An illuminated arrow with an animal figure stands on the roof of a prize machine and has to come off quickly for transport. This part carries its acrylic face, under 3 kg with the figure, and three LED bars of 200 by 24 by 8 mm that light it from behind. Let x be measured from the machine's middle, y rearward from the face's back and z from the roof. The face's arrow runs from x = -500 to a rounded tip near x = 547, between z = 3 and 179, and its head begins at x = 465. The figure wants its light around x = -400, z = 113. The roof is 1.2 mm steel and free to y = 70. Handlers will grab the arrow to lift it. 200 pieces are wanted yearly.

The face needs a flat back to stick to, and the roof needs a foot to screw to. One sheet of 1.2 mm DC01 gives both: an arrow with the face's outline, and a foot bent back by 60 mm along its lower edge. The foot runs from x = -500 to 375, with a small relief cut where the bend ends so that the sheet does not tear.

Light passes through two windows of 300 by 110 and a 90 mm hole behind the figure. They leave at least 20 mm of steel above and below and 50 between the windows, enough for tape and for stiffness. The LED bars lie on the foot, one by each opening.

Three 4 mm holes in the foot, 48 mm behind the face, take tapping screws from above. With those out and the lamps' lead freed, the whole arrow lifts off. It is powder-coated white, which also throws light forward.

The foot's two rear corners are rounded to 10 mm. Left square, they would be points of 1.2 mm sheet, which can cut the hands that lift the arrow. For the same reason all edges are deburred ahead of coating.

The model, in CadQuery:

```python
"""Marquee back, in the machine's frame: x and y from its middle, z from the ground. The face's back is at y = -450, the roof at z = 2092."""

import cadquery as cq

SHEET = 1.2
PASS = 4
HALF_D = 460
Z_ROOF = 2092
ARROW = [(-500, 2095), (465, 2095), (565, 2183), (465, 2271), (-500, 2271)]
ARROW_R, ARROW_TIP_R = 10, 35
ARROW_T, ARROW_FOOT, ARROW_FOOT_END, ARROW_SCREW_XS, ARROW_SCREW_IN = 10, 60, 375, (-450, -60, 330), 48
ARROW_FOOT_R = 10  # rear corners of the foot
PANDA_LIGHT_AT, PANDA_LIGHT_D = (-400, 2205), 90

ARROW_Y = -HALF_D + ARROW_T
ARROW_SCREWS = [(x, ARROW_Y + ARROW_SCREW_IN) for x in ARROW_SCREW_XS]


def make_marquee_back():
    back = cq.Workplane("XZ", origin=(0, ARROW_Y, 0))
    face = (
        back.polyline(ARROW).close().extrude(-SHEET)
        .edges("|Y").edges(">>X[-2] or >Z").fillet(ARROW_R)
        .edges("|Y").edges(">X").fillet(ARROW_TIP_R)
    )

    x_start = ARROW[0][0]
    x_middle = (x_start + ARROW_FOOT_END) / 2
    foot = (
        cq.Workplane("YZ", origin=(x_start, 0, 0))
        .polyline([
            (ARROW_Y, Z_ROOF + 20),
            (ARROW_Y, Z_ROOF),
            (ARROW_Y + ARROW_FOOT, Z_ROOF),
            (ARROW_Y + ARROW_FOOT, Z_ROOF + SHEET),
            (ARROW_Y + SHEET, Z_ROOF + SHEET),
            (ARROW_Y + SHEET, Z_ROOF + 20),
        ])
        .close()
        .extrude(ARROW_FOOT_END - x_start)
        # the bend, inside and outside
        .edges("|X").edges(cq.selectors.NearestToPointSelector((x_middle, ARROW_Y + SHEET, Z_ROOF + SHEET))).fillet(SHEET)
        .edges("|X").edges(cq.selectors.NearestToPointSelector((x_middle, ARROW_Y, Z_ROOF))).fillet(2 * SHEET)
        # hands lift it here; all edges are deburred before coating
        .edges("|Z").edges(">Y").fillet(ARROW_FOOT_R)
    )

    relief = cq.Workplane(origin=(ARROW_FOOT_END, ARROW_Y, Z_ROOF)).box(3, SHEET, 6, centered=False)  # bend relief
    windows = back.pushPoints([(-130, 2185), (220, 2185)]).rect(300, 110).extrude(-SHEET).edges("|Y").fillet(15)  # light
    panda_light = back.pushPoints([PANDA_LIGHT_AT]).circle(PANDA_LIGHT_D / 2).extrude(-SHEET)
    screws = cq.Workplane(origin=(0, 0, Z_ROOF)).pushPoints(ARROW_SCREWS).circle(PASS / 2).extrude(SHEET)

    return face.union(foot).cut(relief).cut(windows).cut(panda_light).cut(screws)


result = make_marquee_back()
```
